A servo motor's position encoder sits behind its rear bracket and needs a lid that keeps out hose water and knocks. The lid also carries the feedback connector. Take the bracket's rear face as zero, with distances to the rear.

The bracket offers a round platform, 95.9 mm in diameter and 10 long, with a 1.5 mm O-ring in a groove from 4 to 6, and four M4 threads on a 116 mm circle at 45°, for screws 12 long that may enter 6. Within 44 mm of the axis the encoder reaches back to 14; within 37 mm it and its wires reach to 39.

The connector points straight up at 23. It has a 34.9 mm square flange, M3 × 8 screws on a 27 mm square, a 25.4 mm body and solder cups reaching 13 below the flange; a gasket 0.85 thick when squeezed lies under it. Nothing may stand more than 60 behind the bracket. The bracket reaches 95 to 105 °C. We build 5,000 a year.

A thin closed cup with a flat pad on one side is a pressure die casting, and the volume carries the die. I use A380 and paint it.

The cup is 44 mm long with a 3.5 mm end wall, so the wires have about 1.5 mm to spare. Its sides are about 4 mm thick and have 1.5 degrees of draft. Draft cannot seal an O-ring, so the mouth is turned to 96 mm for a depth of 11, with a 25 degree lead-in that keeps the ring from being cut. Four ears, 6 mm thick, take the M4 screws outside the seal and leave 6 mm of each screw for the bracket.

The connector's pad is milled flat 53.5 mm above the axis. That height leaves more than 1 mm of metal under the blind M3 holes, so water cannot follow the screws in. The solder cups end about 41 mm above the axis, clear of the encoder. The connector's body passes through a 26 mm hole.

The model, in build123d:

```python
"""Encoder cover."""

from functools import cache
from math import cos, radians, sin, tan
from build123d import *

STOCK = 0.5
DRAFT = 1.5
CORE_DRAFT = 3
PITCH = {2.5: 0.45, 3: 0.5, 4: 0.7, 6: 1, 8: 1.25}  # ISO metric coarse
TAP_DRILL = {2.5: 2.05, 3: 2.5, 4: 3.3, 6: 5, 8: 6.8}
CLEARANCE = {2.5: 2.7, 3: 3.4, 4: 4.5, 6: 6.6, 8: 9}
BODY_END_AT = 172
MOUTH_L, MOUTH_ANGLE = 1.5, 25  # lead-in for the O-rings
PLATFORM_D = 96
PLATFORM_END_AT = 182
COVER_END_AT, COVER_D, COVER_WALL, COVER_R = 216, 103, 3.5, 5
COVER_CIRCLE = 116
COVER_EAR = 13
COVER_EAR_T = 6
SIGNAL_AT, PAD_Y, PAD_W, SIGNAL_HOLE = 195, 53.5, 36.5, 26
SIGNAL = (34.9, 27, 28.6, 25.4)  # MIL-C-5015 shell 18, 1 1/8-18 UNEF
SHELL_T = 3
GASKET_GAP = 0.85


def polar(radius, angle):
    return radius * cos(radians(angle)), radius * sin(radians(angle))


def circle_of(diameter, count, first):
    return [polar(diameter / 2, first + 360 * k / count) for k in range(count)]


def square_of(pitch):
    return [(x * pitch / 2, y * pitch / 2) for x, y in ((1, 1), (-1, 1), (-1, -1), (1, -1))]


def slope(length, angle):
    return length * tan(radians(angle))


def half_section(points):
    """The section of a round piece: (radius, z) or (radius, z, fillet) at each corner."""
    with BuildSketch(Plane.XZ) as section:
        with BuildLine():
            Polyline(*[p[:2] for p in points], close=True)
        make_face()
        for p in points:
            if len(p) > 2:
                fillet(section.vertices().sort_by_distance((p[0], p[1], 0))[0], p[2])
    return section.sketch


def on_top(x, y, z):
    """A plane that looks up from a piece on the motor's axis."""
    return Plane((x, y, z), x_dir=(-1, 0, 0), z_dir=(0, 1, 0))


def tap_depths(size, engaged):
    """Depth of the thread and of its core hole, for a screw that enters so far."""
    thread = round(engaged + 1.6 * PITCH[size], 1)
    return thread, round(thread + 1.7 * PITCH[size], 1)


def tapped(size, engaged):
    """A blind tapped hole below each current location."""
    thread, core = tap_depths(size, engaged)
    for diameter, depth in ((size, thread), (TAP_DRILL[size], core)):
        Cylinder(diameter / 2, depth, align=(Align.CENTER, Align.CENTER, Align.MAX), mode=Mode.SUBTRACT)


def sunk(diameter, depth):
    Cylinder(diameter / 2, depth, align=(Align.CENTER, Align.CENTER, Align.MAX), mode=Mode.SUBTRACT)


COVER_SCREWS = circle_of(COVER_CIRCLE, 4, 45)
SHELL_SCREW = (3, 8, 8 - SHELL_T - GASKET_GAP)
MOUTH = slope(MOUTH_L, MOUTH_ANGLE)
COVER_L, SIGNAL_Z = COVER_END_AT - BODY_END_AT, SIGNAL_AT - BODY_END_AT
COVER_SEAT_L = PLATFORM_END_AT - BODY_END_AT + 1
COVER_MOUTH = [(COVER_CIRCLE / 2 + COVER_EAR / 2 + 2, 0), (PLATFORM_D / 2 + MOUTH, 0), (PLATFORM_D / 2, MOUTH_L),
               (PLATFORM_D / 2, COVER_SEAT_L), (PLATFORM_D / 2 - 2, COVER_SEAT_L + 2)]


@cache
def cover_casting():
    inside_r, tall = PLATFORM_D / 2 - STOCK, COVER_L + STOCK
    with BuildPart() as casting:
        with BuildSketch(Plane.XY.offset(-STOCK)) as outline:
            Circle(COVER_D / 2)
            with Locations((0, (PAD_Y + STOCK + slope(tall, DRAFT)) / 2)):
                Rectangle(PAD_W + 2 * slope(tall, DRAFT), PAD_Y + STOCK + slope(tall, DRAFT))
            fillet(outline.vertices().group_by(Axis.Y)[-1], 2.5)
            fillet(outline.vertices().filter_by(lambda v: abs(v.X) > PAD_W / 2 and abs(Vector(v).length - COVER_D / 2) < 0.01), 2)
        extrude(amount=tall, taper=DRAFT)
        fillet(casting.edges().group_by(Axis.Z)[-1], 1)
        with BuildSketch(Plane.XY.offset(-STOCK)):
            with PolarLocations(COVER_CIRCLE / 2 - COVER_EAR / 2, 4, 45):
                SlotCenterToCenter(COVER_EAR, COVER_EAR)
        extrude(amount=COVER_EAR_T + STOCK, taper=CORE_DRAFT)
        fillet(casting.edges(Select.NEW).filter_by_position(Axis.Z, COVER_EAR_T - 0.1, COVER_EAR_T + 0.1), 0.8)
        revolve(half_section([(0, -STOCK), (inside_r, -STOCK), (inside_r - slope(tall - COVER_WALL, DRAFT), COVER_L - COVER_WALL, COVER_R / 2),
                              (0, COVER_L - COVER_WALL)]), Axis.Z, mode=Mode.SUBTRACT)
    return casting.part


with BuildPart() as cover:
    add(cover_casting())
    revolve(half_section([*COVER_MOUTH, (COVER_MOUTH[-1][0], -2), (COVER_MOUTH[0][0], -2)]), Axis.Z, mode=Mode.SUBTRACT)
    with BuildSketch(on_top(0, PAD_Y, COVER_L / 2)):
        Rectangle(PAD_W + 10, COVER_L + 10)
    extrude(amount=5, mode=Mode.SUBTRACT)
    with Locations(on_top(0, PAD_Y, SIGNAL_Z)):
        sunk(SIGNAL_HOLE, PAD_Y / 4)
        with Locations(*square_of(SIGNAL[1])):
            tapped(SHELL_SCREW[0], SHELL_SCREW[2])
    with Locations(*[(x, y, COVER_EAR_T) for x, y in COVER_SCREWS]):
        sunk(CLEARANCE[4], COVER_EAR_T)

result = cover.part
```
